Two of these per product, 2,000 a year, carry the 3.98 mm ground steel shafts of a small hinge and also brake it, so that a tilted head stays where it's left. Each goes into a 5 mm H7 seat, at least 2.5 mm deep at full size, in the end of a fixed knuckle 19.4 mm long, which stands between two head knuckles 20 mm apart; about 0.1 mm of end play must remain, and a spring of 30 to 36 N closes it to one side, against an anodised face that is there over only 210 degrees of the circle, from 2 to 3.7 mm radius. The head asks for at least 10 mN m of friction, stop wings begin 3.1 mm from the axis, and the worst sideways load on a shaft, when the head is forced open, is about 160 N.

Bearing and friction washer can be one piece, because the spring already presses the knuckles together. A 0.25 mm flange on each bush fills the gaps and leaves 0.1 mm in all. At 6 mm across it stays inside the stop wings.

With a friction of 0.2 and a mean radius of 2.5 mm, 36 N brakes with 18 mN m. The pressure on the part of the ring that bears, some 6 mm², is 6 MPa. Sideways, 160 N on about 1.7 × 4 mm is 24 MPa, for a moment only. Acetal takes both and runs dry.

The body is 5.05 mm across for a press fit, with a chamfered lead-in. Pressing closes the bore by about as much, so it's turned to 4.1 mm and ends near 4.05, 0.07 mm larger than the shaft. Seat, shoulder and bore come from one chucking, which keeps them in line; the thrust face follows.

The part in CadQuery (millimetres):

```python
"""Hinge bush. Bearing and friction washer in one; z = 0 under the flange."""

import cadquery as cq

LEAD_IN = 0.3
SEAT_D = 5
BUSH_L, BUSH_BORE, FLANGE_D, FLANGE_T = 2.4, 4.1, 6, 0.25
BUSH_D = SEAT_D + 0.05  # pressing closes the bore by as much, which leaves the shaft 0.05 to 0.12 of play

r, bore, flange, edge = BUSH_D / 2, BUSH_BORE / 2, FLANGE_D / 2, LEAD_IN / 2

result = (
    cq.Workplane("XZ")
    .polyline([
        (bore, -BUSH_L), (r - edge, -BUSH_L), (r, -BUSH_L + LEAD_IN), (r, 0), (flange, 0), (flange, FLANGE_T - edge),
        (flange - edge, FLANGE_T), (bore + edge, FLANGE_T), (bore, FLANGE_T - edge),
    ])
    .close()
    .revolve(360, (0, 0), (0, 1))
)
```
